This plate is the backbone of a robot hand, 500 a year for dry rooms, with x out of the back, y toward the little finger and z up from the wrist's end. Four finger roots turn about x in 9 mm bearings at (y, z) = (-33, 89), (-11, 95.5), (11, 92) and (33, 80), flanges on x = 4.6, up to 50 N each; their 14 mm drives pass through at (-29.6, 69.8), (-11, 76), (11, 72.5) and (29.6, 60.8), held by a second plate that meets this one at x = -4.6 and carries each root's other bearing. A thumb unit bolts on at x = 3.5 round (-17, 31) and fills the palm side there, the wrist meets z = 12 with M3 screws at x = 0.5, y = ±7.8, and a 48 x 41 mm circuit board lies at x = 7.9, centred on z = 47.5. A 2 mm heat pad at (12, 49) takes that board's heat into this part at x = 6. Four 17 x 9 mm boards lie at x = 7.9 behind the finger roots, the palm cover screws on from the palm side at (23, 46) and (13.5, 26), and the wrist's socket and wires come up the middle.

Bearing seats, drive holes and two mounting faces have to agree in one piece, so I mill it from 7075-T6. Seats, rooms and outline are cut from the palm side in one setting, which keeps the seats' spacing true. The four axes are parallel only if the second plate's seats are cut to the same spacing, also in one setting; two dowels line the plates up.

The body runs from x = -4.6 to 6. Rooms for the finger roots leave lugs 1.4 mm thick, rounded at 5.4 mm about each bearing. With the lead-in off, 50 N on 9 x 1.1 mm is 5 MPa. Behind the thumb unit a 2.5 mm web remains.

The drive holes are 14.5 mm, a loose fit, because the second plate locates the drives. On the back only the bosses under the board's screws and the seats for small boards rise to x = 7.9, with two locating posts 0.5 mm higher on each of these seats; the rest is cut down to save mass and to make room for the heat pad. The foot is split by a 9.6 mm slot up the middle, and takes the M3 threads 6 mm deep with a dowel hole outside each.

The part in FreeCAD (millimetres):

```python
"""Palm frame."""

import math
import FreeCAD as App
import Part
from FreeCAD import Vector

PITCH = 22
SWING_DROP = 12  # side-swing axis below the knuckle hinge
FINGERS = {
    "index": (-1.5 * PITCH, 101, 6, (-20, 40), 10),
    "middle": (-0.5 * PITCH, 107.5, 3, (-25, 30), 0),
    "ring": (0.5 * PITCH, 104, -1, (-30, 25), 0),
    "little": (1.5 * PITCH, 92, -4.5, (-40, 20), -10),
}
THUMB_ROOT = (-5.5, -20, 34)
THUMB_SLANT = 44
FLEX_LANE = 1.5  # how far the angle chip lies off a small board's middle line
PRESS = 0.02
BEARING_D = 9
BEARING_SEAT, DOWEL_D = BEARING_D - PRESS / 2, 2.5
LEAD_IN, MILL_R = 0.3, 3.2  # MILL_R suits a 6 mm cutter; the 2.1 mm inside corners of lugs and rooms need a 4 mm one
JOINT_BOARD = (17, 9)
CHIP_AT = (-3.4, -FLEX_LANE)
POST_D, POST_H, POST_AT = 1, 0.5, -10  # two posts in notches of a joint board's edges locate its angle chip
LUG_IN = 4.6
LUG_OUT = 6
LUG_R = 5.4
LUG_FLOOR = 5.2
SWING_MOTOR_DROP = 19.5
SWING_MOTOR_D = 14
PLATE_SCREWS, PLATE_DOWELS = [(-20.5, 76), (0, 84.5), (0, 69), (19.7, 65.5)], [(-20.3, 67), (20.3, 58.5)]
WEB, DECK, FOOT, MOTOR_ROOM = 3.5, 7.9, 12, SWING_MOTOR_D + 0.5
STANDOFFS = [(-12, 38), (12, 38), (-11, 62.5), (11, 62.5)]
PALM_POSTS = [(23, 46), (13.5, 26)]
BRACKET_SCREWS, BRACKET_DOWELS = [(-2, 0), (10, 0)], [(4, -2.4), (4, 2.4)]
WRIST_X = -1
WRIST_THREAD = 6
WRIST_SCREWS, WRIST_DOWELS = [(1.5, -7.8), (1.5, 7.8)], [(1.5, -13.2), (1.5, 13.2)]

X_AXIS = Vector(1, 0, 0)


def polar(r, angle):
    return r * math.cos(math.radians(angle)), r * math.sin(math.radians(angle))


def outline(x, *corners):
    """A face on the plane x through corners (y, z) or (y, z, radius)."""
    points, runs = [Vector(x, c[0], c[1]) for c in corners], []
    for k, (corner, p) in enumerate(zip(corners, points)):
        if len(corner) == 2:
            runs.append([p])
            continue
        a, b = (points[k - 1] - p).normalize(), (points[(k + 1) % len(points)] - p).normalize()
        half = a.getAngle(b) / 2
        back = corner[2] / math.tan(half)
        runs.append([p + a * back, p + (a + b).normalize() * (corner[2] / math.sin(half) - corner[2]), p + b * back])
    edges = []
    for run, following in zip(runs, runs[1:] + runs[:1]):
        if len(run) == 3:
            edges.append(Part.Arc(*run).toShape())
        if (following[0] - run[-1]).Length > 1e-6:
            edges.append(Part.LineSegment(run[-1], following[0]).toShape())
    return Part.Face(Part.Wire(edges))


def both_sides(*corners):
    """Corners, followed by their mirror images about v."""
    return [*corners, *((-c[0], *c[1:]) for c in reversed(corners))]


def mouth(diameter, y, z):
    """The lead-in of a bore that runs toward +x from the inner face of a lug."""
    return Part.makeCone(diameter / 2 - 0.1, diameter / 2 + LEAD_IN + 0.1, LEAD_IN + 0.2,
                         Vector(LUG_IN + LEAD_IN + 0.1, y, z), Vector(-1, 0, 0))


def blind(diameter, depth, drill, drilled, at):
    """A tapped or reamed hole toward +z from a point, with the drill's run-on and point."""
    profile = [(0, 0), (diameter / 2, 0), (diameter / 2, depth), (drill / 2, depth), (drill / 2, drilled), (0, drilled + 0.18 * drill), (0, 0)]
    face = Part.Face(Part.makePolygon([at + Vector(r, 0, h) for r, h in profile]))
    return face.revolve(at, Vector(0, 0, 1), 360)


def bores(diameter, points):
    """Bores along x through the whole frame, at points (y, z)."""
    return [Part.makeCylinder(diameter / 2, 20, Vector(-10, y, z), X_AXIS) for y, z in points]


SWING_AXES = [(y, z - SWING_DROP) for y, z, *_ in FINGERS.values()]
SWING_MOTORS = [(y + polar(SWING_MOTOR_DROP, lean - 90)[0], z + polar(SWING_MOTOR_DROP, lean - 90)[1]) for (y, z), (*_, lean) in zip(SWING_AXES, FINGERS.values())]
BRACKET = App.Placement(Vector(*THUMB_ROOT), App.Rotation(X_AXIS, -THUMB_SLANT))
FRAME_EDGE = SWING_AXES[3][0] + LUG_R


def on_frame(points):
    """Points (y, z) of the thumb bracket, on the palm frame."""
    placed = [BRACKET.multVec(Vector(0, y, z)) for y, z in points]
    return [(p.y, p.z) for p in placed]


def posts(y, z):
    """The two posts for the joint board whose angle chip lies at (y, z)."""
    return [Part.makeCylinder(POST_D / 2, POST_H, Vector(DECK, y + CHIP_AT[1] + side * JOINT_BOARD[1] / 2, z - CHIP_AT[0] + POST_AT), X_AXIS)
            for side in (-1, 1)]


def lug_line():
    """Corners (y, z) of the four bearing lugs, from the little finger to the index."""
    lug = both_sides((LUG_R, -LUG_FLOOR, 2.1), (LUG_R, LUG_R, LUG_R))
    return [(y + u, z + v, r) for y, z in SWING_AXES[::-1] for u, v, r in lug][1:-1]


wide, index = FRAME_EDGE + 1.2, SWING_AXES[0][1]
frame = outline(-LUG_IN, (-15.5, FOOT), (-4.8, FOOT), (-4.8, 25, 4.8), (4.8, 25, 4.8), (4.8, FOOT), (15.5, FOOT), (15.5, 17, 3), (27.5, 44, 10), (FRAME_EDGE, 56, 8),
                *lug_line(), (-FRAME_EDGE, index - 2, 3), (-wide, index - 5, 3), (-wide, 64, 8), (-28, 55, 5), (-28, 29, 4), (-15.5, 16.5, MILL_R)).extrude(Vector(LUG_IN + DECK, 0, 0))
frame = frame.cut(bores(BEARING_SEAT, SWING_AXES) + bores(MOTOR_ROOM, SWING_MOTORS))

# room for the thumb drive
thumb_room = outline(WEB - 10, (-45, 16), (-13.5, 16, 4.2), (-4, 28.2, 4.2), (2, 30, 4.2), (8, 42, 4.2), (3, 60, 4.2), (-18, 60, 4.2), (-24, 61.4, 4.2), (-45, 61.4))
frame = frame.cut(thumb_room.extrude(Vector(10, 0, 0)))

# rooms for the swing bases
for (y, z), (*_, lean) in zip(SWING_AXES, FINGERS.values()):
    left, right = y - 8.4 + 0.16 * lean, y + 8.4 + 0.16 * lean
    room = outline(LUG_IN - 10, (left - 8 * (lean > 0), z + 8), (left - 8 * (lean > 0), z - 14, 2.1), (right + 8 * (lean < 0), z - 14, 2.1), (right + 8 * (lean < 0), z + 8))
    frame = frame.cut(room.extrude(Vector(10, 0, 0)))

# the back is relieved round the boards' seats
seats = [Part.makeCylinder(2.6, 5, Vector(LUG_OUT, y, z), X_AXIS) for y, z in STANDOFFS]
for y, z in SWING_AXES:
    v, w = y + CHIP_AT[1], z - 8.6
    half = JOINT_BOARD[1] / 2 + POST_D
    seat = outline(LUG_OUT, (v - half, w - 3, 1), (v + half, w - 3, 1), (v + half, w + 3, 1), (v - half, w + 3, 1))
    seats.append(seat.extrude(Vector(5, 0, 0)))
relief = Part.makeBox(5, 100, 120, Vector(LUG_OUT, -50, 0)).cut(seats)
frame = frame.cut(relief)

frame = frame.fuse([post for y, z in SWING_AXES for post in posts(y, z)]).removeSplitter()

frame = frame.cut([mouth(BEARING_SEAT, y, z) for y, z in SWING_AXES])
holes = bores(2, PLATE_SCREWS + PALM_POSTS + STANDOFFS)
holes += bores(DOWEL_D, on_frame(BRACKET_DOWELS))
holes += bores(DOWEL_D - PRESS, PLATE_DOWELS)
holes += bores(2.2, on_frame(BRACKET_SCREWS))
frame = frame.cut(holes)
frame = frame.cut([Part.makeCone(2.25, 0, 2.25, Vector(LUG_OUT, y, z), Vector(-1, 0, 0)) for y, z in on_frame(BRACKET_SCREWS)])
frame = frame.cut([blind(3, WRIST_THREAD, 2.5, WRIST_THREAD + 1.2, Vector(WRIST_X + x, y, FOOT)) for x, y in WRIST_SCREWS])
frame = frame.cut([blind(DOWEL_D, 3, DOWEL_D - 0.2, 3.5, Vector(WRIST_X + x, y, FOOT)) for x, y in WRIST_DOWELS])

result = frame.removeSplitter()
Part.show(result)
```
